- Job: the finger rest on the hub of a hand-spun flying toy. It stays still in the fingers while the toy turns round it at up to about 1,500 rpm.
- Datum: outer face of the hub bearing, z outward.
- Bearing: bore 4 mm, 2 mm wide; inner ring 4.9 mm across. Only this ring may be touched.
- Housing round the bearing: 8.6 mm across, up to z 0.4.
- Behind the bearing: a fixed web from z −2.2 to −3.05 with a 3.4 mm hole.
- A thread-forming screw, 1.4 × 4 mm with a 4.5 mm flange, comes from inside. Its flange must sit at z −3.3, clear of the web.
- Free radius round the axis: 11.7 mm.
- Loads: 50 N pinch inward, 67 N pull outward, 1.5 m drop.
- Indoor use, bare hands. 400,000 a year.

A fingertip needs a broad, slightly hollow face, while the bearing accepts contact only on a narrow ring. So the cap is a 15.4 mm disc with a 0.6 mm dish, on a 4.8 mm collar that stays inside the 4.9 mm inner ring. A 50 N pinch puts about 14 MPa on the ring's flat face.

ABS, injection moulded, gives disc, collar and stem in one piece. The skirt is 0.9 mm thick, and the disc thickens to 1.2 mm toward the collar, where the load gathers.

The stem is 4.03 mm for a light press in the 4 mm bore. At z −1.85, just inside the bearing's far face, it drops to 3 mm and passes the web with 0.2 mm all round. It ends at z −3.3, so the screw's flange seats there with 0.25 mm of play behind the web. The 1.12 mm pilot hole is 4.65 mm deep, more than the screw's 4 mm, and leaves 1.1 mm of plastic under the finger.

Three curved slots, 1.3 mm wide, go through the disc.

The model, in OpenSCAD:

```openscad
// Finger cap.

$fn = 96;

HEIGHT = 24.5;
SEAM = HEIGHT / 2;
ARMS = [90, 210, 330];
DRAFT = 1;
LEAD_IN = 0.3;
BEARING_W = 2;
BEARING_SEAT = 7.2;
WEB_RELIEF = 0.2;
WEB_T = 0.85;
END_PLAY = 0.25;
BEARING_TOP = BEARING_SEAT + BEARING_W;
WEB_FOOT = BEARING_SEAT - WEB_RELIEF - WEB_T;
STEM_END = WEB_FOOT - END_PLAY;
CAP_D = 15.4;
CAP_H = 2.75;
CAP_EDGE_R = 1.5;
DISH_D = 12.3;
DISH_DEEP = 0.6;
CAP_WALL = 0.9;
CAP_MIDDLE_T = 1.2;  // it thickens toward the stem
CAP_TOP = SEAM - BEARING_TOP;
CAP_SLOT_AT = 4.4;
CAP_SLOT_W = 1.3;
CAP_SLOT_ARC = 38;
COLLAR_D = 4.8;
STEM_D = 4.03;
STEM_L = 1.85;
TAIL_D = 3;
SCREW_D = 1.4;
PILOT_D = 1.12;
PILOT_FLOOR = 1.35;

ARC_STEPS = 24;

function dish_height(r) = CAP_TOP - DISH_DEEP * (1 - pow(2 * r / DISH_D, 2));

function cross2(u, v) = u[0] * v[1] - u[1] * v[0];

function arc(c, r, from, to) =
    [for (i = [0:ARC_STEPS])
        let (a = from + (to - from) * i / ARC_STEPS)
        c + r * [cos(a), sin(a)]];

// Short arc from p through q to s, bulging downward
function three_point_arc(p, q, s) =
    let (
        u = q - p,
        v = s - p,
        m = [v[1] * (u * u) - u[1] * (v * v), u[0] * (v * v) - v[0] * (u * u)] / (2 * cross2(u, v)),
        c = p + m,
        pts = arc(c, norm(m), atan2(p[1] - c[1], p[0] - c[0]), atan2(s[1] - c[1], s[0] - c[0]))
    )
    concat([p], [for (i = [1:ARC_STEPS - 1]) pts[i]], [s]);

// Corner p, between its neighbours a and b, rounded to radius r
function rounded(a, p, b, r) =
    let (
        u = (a - p) / norm(a - p),
        v = (b - p) / norm(b - p),
        half = acos(u * v) / 2,
        c = p + (u + v) / norm(u + v) * r / sin(half),
        t = p + u * r / tan(half) - c,
        start = atan2(t[1], t[0]),
        turn = (cross2(u, v) < 0 ? 1 : -1) * (180 - 2 * half)
    )
    arc(c, r, start, start + turn);

module section() {
    foot = CAP_TOP - CAP_H;
    r = CAP_D / 2;
    dish_r = DISH_D / 2;
    lean = CAP_H * tan(DRAFT);
    end = STEM_END - BEARING_TOP;
    rim = [dish_r, CAP_TOP];
    outer_foot = [r, foot];
    inner_foot = [r - CAP_WALL, foot];
    ceiling = [dish_r, CAP_TOP - CAP_WALL];

    polygon(concat(
        three_point_arc([0, dish_height(0)], [dish_r / 2, dish_height(dish_r / 2)], rim),
        rounded(rim, [r - lean, CAP_TOP], outer_foot, CAP_EDGE_R),
        [outer_foot, inner_foot],
        rounded(inner_foot, [r - CAP_WALL - lean, CAP_TOP - CAP_WALL], ceiling, CAP_EDGE_R - CAP_WALL),
        [
            ceiling,
            [COLLAR_D / 2 + 0.05, dish_height(COLLAR_D / 2) - CAP_MIDDLE_T],
            [COLLAR_D / 2, 0],
            [STEM_D / 2, 0],
            [STEM_D / 2, LEAD_IN - STEM_L],
            [STEM_D / 2 - LEAD_IN, -STEM_L],
            [TAIL_D / 2, -STEM_L],
            [TAIL_D / 2 - 0.05, end],
            [SCREW_D / 2, end],
            [PILOT_D / 2, end + LEAD_IN],
            [PILOT_D / 2, PILOT_FLOOR],
            [0, PILOT_FLOOR]
        ]
    ));
}

module arc_slot() {
    h = CAP_SLOT_ARC / 2;
    w = CAP_SLOT_W / 2;
    polygon(concat(
        arc([0, 0], CAP_SLOT_AT + w, -h, h),
        arc(CAP_SLOT_AT * [cos(h), sin(h)], w, h, h + 180),
        arc([0, 0], CAP_SLOT_AT - w, h, -h),
        arc(CAP_SLOT_AT * [cos(h), -sin(h)], w, 180 - h, 360 - h)
    ));
}

// Origin: the shoulder that bears on the inner ring.
module finger_cap() {
    difference() {
        rotate_extrude() section();
        for (a = ARMS)
            translate([0, 0, CAP_TOP - CAP_H])
                rotate([0, 0, a])
                    linear_extrude(height = CAP_H) arc_slot();
    }
}

finger_cap();
```
